- It joins the fixed shaft of a hub motor to the plastic upright of a robot mower. 240,000 a year.
- Datum: the shaft's axis; x outward from the mower's middle.
- Shaft: 12 mm neck with flats 10 mm apart, from the thread's end at x = 108 to a 14.2 mm shoulder at x = 126; M10 × 1 nut bearing at x = 105.
- Upright: a recess from x = 108 to its outer face at 112, about 27 mm wide round the shaft and 23 mm at its top, 34 mm above the axis. A 19.5 mm hole goes on inward for shaft and nut. Two 4.4 mm holes lie 17 mm above the axis, 13 mm apart, reached from inboard.
- Loads: 7 N m about the shaft; 147 N upward at the wheel's middle, x = 170.5.
- Wet and muddy outside.

A nut tightened on plastic loosens as the plastic creeps. Here shoulder, holder and nut meet metal on metal over 21 mm, and the upright only carries a plate.

The 4 mm plate fills the recess with 0.1 mm of play, so its outline takes the 7 N m. The wheel's load tips it with 147 × 58.5 = 8.6 N m about its top edge; the screws, 17 mm below that, hold about 250 N each. They are M4, in bosses tapped 10 mm deep. A rib ties the top of the plate to the shaft boss.

That boss is 19 mm across. About 17 mm of the shaft's flats bear in it, at some 56 MPa at their edges under peak torque, which A380 takes.

I die-cast it, parted at the plate's outer face. The cored hole is broached to 0.05 mm over the shaft, because a drafted hole would let the flats rock.

CAD program (CadQuery, mm):

```python
"""Shaft holder. Takes the shaft's flats, shoulder and nut, metal on metal, and spreads their loads over the upright's foot.
The program's z is the brief's x, outward from the mower's middle; y points up from the shaft's axis."""

import math
import cadquery as cq

LIP_BLEND = 0.8
UPRIGHT_X, UPRIGHT_W, UPRIGHT_FOOT = (73, 76, 112, 126), 27, 15.5  # sleeve, inner face, outer face, shaft boss
NUT_SEAT_X = 105
HOLDER_D, HOLDER_TOP, HOLDER_SCREW, HOLDER_BOSS_X, HOLDER_PLAY = 19, 34, (6.5, 17), 118, 0.05  # the shaft's holder in the upright's foot
HOLDER_MOUTH = (12.9, 0.6)  # diameter and depth of the lead-in that clears the fillet under the shaft's shoulder
SHAFT_NECK = 12
SHAFT_FLATS = 10


def tan(degrees):
    return math.tan(math.radians(degrees))


def both(points):
    """The points of the left side and their mirror images, anticlockwise."""
    return [*points, *((-p[0], *p[1:]) for p in reversed(points))]


def walls(low, high):
    """A solid with flat sides between two level outlines that have the same number of corners."""
    sides = [[low[k - 1], low[k], high[k], high[k - 1]] for k in range(len(low))]
    faces = [cq.Face.makeFromWires(cq.Wire.makePolygon(points, close=True)) for points in (low[::-1], high, *sides)]
    return cq.Solid.makeSolid(cq.Shell.makeShell(faces))


def peg(x, y, d, root, tip, draft):
    """A drafted boss or core pin that is d across at its tip."""
    height = abs(tip - root)
    return cq.Solid.makeCone(d / 2 + height * tan(draft), d / 2, height, cq.Vector(x, y, root), cq.Vector(0, 0, tip - root))


HOLDER_HOLES, HOLDER_SEAT_X = both([HOLDER_SCREW]), NUT_SEAT_X + 3
outer, end = UPRIGHT_X[2:]
throat = end - HOLDER_MOUTH[1]
inset = 2.3  # the upright's wall and the play around the holder


def foot_plan(z):
    """Corners at height z of the plate that fits the recess in the upright's outer face."""
    lean = (outer - z) * tan(0.6)
    d = inset + lean
    slip = d * math.tan(math.atan2(UPRIGHT_FOOT - UPRIGHT_W / 2, 10) / 2)
    return both([
        (UPRIGHT_FOOT - d, d - UPRIGHT_FOOT, z),
        (UPRIGHT_FOOT - d, 12 - slip, z),
        (UPRIGHT_W / 2 - d, 22 - slip, z),
        (UPRIGHT_W / 2 - d, HOLDER_TOP - 0.1 - lean, z),
    ])


def rib_plan(z):
    """Corners at height z of the rib between the shaft's boss and the plate's top."""
    h = z - outer
    x = 1.7 - h * tan(1.5)
    return both([(x, 6 + h * tan(1.5), z), (x, HOLDER_TOP - 2 - h * tan(58), z)])


def mouth_plan(z):
    """Corners at height z of the flats in the lead-in."""
    x = SHAFT_FLATS / 2 + 0.1 + (z - throat) * tan(2)
    return both([(x, -10, z), (x, 10, z)])


# plate in the upright's foot
holder = cq.Workplane(obj=walls(foot_plan(HOLDER_SEAT_X), foot_plan(outer)))
for (x, y, z), r in zip(foot_plan((HOLDER_SEAT_X + outer) / 2), (14.5 - inset, 12 - inset, 12 + inset)):
    corners = cq.selectors.NearestToPointSelector((x, y, z)) + cq.selectors.NearestToPointSelector((-x, y, z))
    holder = holder.edges(corners).fillet(r)
holder = holder.faces("<Z").edges().fillet(LIP_BLEND)

# shaft boss, screw bosses and rib
holder = holder.union(peg(0, 0, HOLDER_D, outer - 1, NUT_SEAT_X, 1)).union(peg(0, 0, HOLDER_D, outer - 1, end, 1))
for x, y in HOLDER_HOLES:
    holder = holder.union(peg(x, y, 8, outer - 1, HOLDER_BOSS_X, 2))
bridge = (
    cq.Workplane("XY", origin=(0, HOLDER_SCREW[1], outer - 1))
    .rect(2 * HOLDER_SCREW[0], 5.6)
    .extrude(HOLDER_BOSS_X - outer + 1, taper=2)
)
holder = holder.union(bridge).union(walls(rib_plan(outer - 1), rib_plan(end - 1)))

# bore with flats, and its lead-in
bore, flats = (size + HOLDER_PLAY for size in (SHAFT_NECK, SHAFT_FLATS))
seat = cq.Workplane("XY", origin=(0, 0, NUT_SEAT_X))
shaft = seat.circle(bore / 2).extrude(throat - NUT_SEAT_X).intersect(seat.rect(flats, 20).extrude(throat - NUT_SEAT_X))
mouth = cq.Workplane(obj=peg(0, 0, HOLDER_MOUTH[0] - 0.4, end, throat, 18)).intersect(walls(mouth_plan(throat), mouth_plan(end)))
holder = holder.cut(shaft).cut(mouth)

screws = (
    cq.Workplane("XY", origin=(0, 0, HOLDER_SEAT_X))
    .pushPoints(HOLDER_HOLES)
    .circle(2)
    .extrude(HOLDER_BOSS_X - HOLDER_SEAT_X)
)
holder = holder.cut(screws)  # M4

result = holder
```
